The rear axle of a small electric vehicle is driven by an open 08B-1 roller chain: pitch 12.7 mm, rollers 8.51 mm, 7.75 mm between the inner plates. The driving sprocket has 13 teeth, and the axle must turn at a third of its speed. The driven sprocket sits on a hub with a 50 mm spigot, a flange 98 mm across and four M10 threads on a 76 mm circle. The motor's holding brake can put 240 N m on it, more than the motor does. Grit and water get into the chain. Three a year are wanted.

A third of the speed from 13 teeth means 39 teeth, on a pitch circle of 157.8 mm. The greatest chain pull is 240 N m / 78.9 mm, about 3 kN.

The whole part is flat, so it is laser-cut from C45 plate, teeth included. Grit wears the flanks, and C45 resists it better than structural steel. At 6 mm thick it leaves about 0.9 mm to the chain's plates on either side. The teeth's flanks have a radius of 45 mm and run up to a tip circle of 162 mm, which leaves tips 1.1 mm wide. ISO 606 asks for at least 42 mm at 39 teeth; with 16 mm, the tips would be only 0.1 mm wide on that circle, too slim for the grit.

The 50.2 mm bore centres it on the spigot, and four 10.5 mm holes take the screws. Ten holes of 16 mm on a 116 mm circle save about 95 g. They lie just outside the hub's flange and leave 8.5 mm of metal below the tooth gaps. The webs between them are almost 20 mm wide, so the drive torque hardly loads them.

The model, in build123d:

```python
"""Axle sprocket."""

import math
from build123d import *

sin = lambda degrees: math.sin(math.radians(degrees))
cos = lambda degrees: math.cos(math.radians(degrees))
X = Vector(1, 0, 0)
PILOT_D = 50
SPROCKET_PCD = 76
CHAIN_PITCH = 12.7
ROLLER_D = 8.51
TEETH = (13, 39)
SPROCKET_T = 6
FLANK_R = 45  # ISO 606 asks for at least 42 at 39 teeth
FLANK = 5.5  # the arc of a tooth's flank, in degrees; it ends on a tip circle of 162


def ring_of(diameter, count, start=0):
    return [(diameter / 2 * cos(start + k * 360 / count), diameter / 2 * sin(start + k * 360 / count)) for k in range(count)]


def holes(points, d):
    with Locations(*points):
        Circle(d / 2, mode=Mode.SUBTRACT)


def sprocket_face(teeth):
    """Teeth with ISO 606 roller seats and flanks, and a gap at +x."""
    roller, seat, span = Vector(CHAIN_PITCH / 2 / sin(180 / teeth), 0), 0.505 * ROLLER_D + 0.05, 65 - 45 / teeth
    end = roller + Vector(-cos(span), sin(span)) * seat
    hub = roller + Vector(-cos(span), sin(span)) * (seat + FLANK_R)
    flank = lambda turn: hub + (end - hub).rotate(Axis.Z, turn)
    under = lambda p: Vector(p.X, -p.Y)
    edges = []
    for k in range(teeth):
        gap = [Edge.make_three_point_arc(under(flank(FLANK)), under(flank(FLANK / 2)), under(end)), Edge.make_three_point_arc(under(end), roller - X * seat, end),
               Edge.make_three_point_arc(end, flank(FLANK / 2), flank(FLANK)), Edge.make_line(flank(FLANK), under(flank(FLANK)).rotate(Axis.Z, 360 / teeth))]
        edges += [edge.rotate(Axis.Z, k * 360 / teeth) for edge in gap]
    return Face(Wire(edges))


with BuildPart() as sprocket:
    with BuildSketch():
        add(sprocket_face(TEETH[1]))
        holes([(0, 0)], PILOT_D + 0.2)
        holes(ring_of(SPROCKET_PCD, 4, 45), 10.5)
        holes(ring_of(116, 10), 16)
    extrude(amount=SPROCKET_T / 2, both=True)

result = sprocket.part
```
